- The bottom and shortest leaf of a six-leaf trailer spring.
- Above it lies a leaf, 44.45 mm wide, whose underside has a 710 mm radius and reaches 150 mm each side of the centre. That lowest point is the datum.
- Below it, a clamp plate pushes up with 6,870 N and holds 70 mm of the length still.
- A short leaf is stiff and tends to take too much load. This one should stay out of the work at first and join in as the spring flattens, with a gap of about 1 mm at its tips.
- Its fair share of bending at the clamp's edge is 183 N·m.
- An M8 bolt runs through the centre, with its nut bearing on the underside.
- Height available: 9 mm. Road spray and salt water.
- Yearly need: 20,000.

The late start comes from the curve alone, with no extra piece. The top face has an 800 mm radius against the 710 mm above it. At 113 mm from the centre the gap is 113²/2 × (1/710 − 1/800) = 1.0 mm.

The leaf is 226 mm long, so 78 mm each side is free to bend beyond the clamp, and it stops well short of the leaf above.

Spring steel bar, 44.45 × 7.94 mm with 3 mm edge radii, has a modulus of 445 mm³ and sees 412 MPa at its fair share. The ends are cut square. An 8.5 mm hole clears the bolt and leaves the nut a nearly flat seat round it. The bar is cambered hot, drilled, hardened, peened and painted.

The model, in CadQuery:

```python
"""Sixth leaf, around the middle of its centre hole, 4 mm below the datum; z points up."""

from math import degrees
import cadquery as cq

LEAF_W = 44.45  # 1 3/4 inch, as the leaf above
LEAF_T = 7.938  # 5/16 inch
LEAF_EDGE_R = 3
LEAF_LENGTH = 226
LAST_CAMBER_R = 800  # the sixth leaf is flatter: its tips stand 1 off, so that it takes load late and only its share
CENTRE_HOLE_D = 8.5

radius = LAST_CAMBER_R + LEAF_T / 2
angle = degrees(LEAF_LENGTH / 2 / radius)

section = cq.Sketch().rect(LEAF_W, LEAF_T).vertices().fillet(LEAF_EDGE_R)
leaf = (
    cq.Workplane("YZ")
    .placeSketch(section)
    .revolve(2 * angle, (0, radius, 0), (1, radius, 0))
    .rotate((0, 0, radius), (0, 1, radius), -angle)
)
centre_hole = cq.Workplane("XY").circle(CENTRE_HOLE_D / 2).extrude(LEAF_T, both=True)

result = leaf.cut(centre_hole)
```
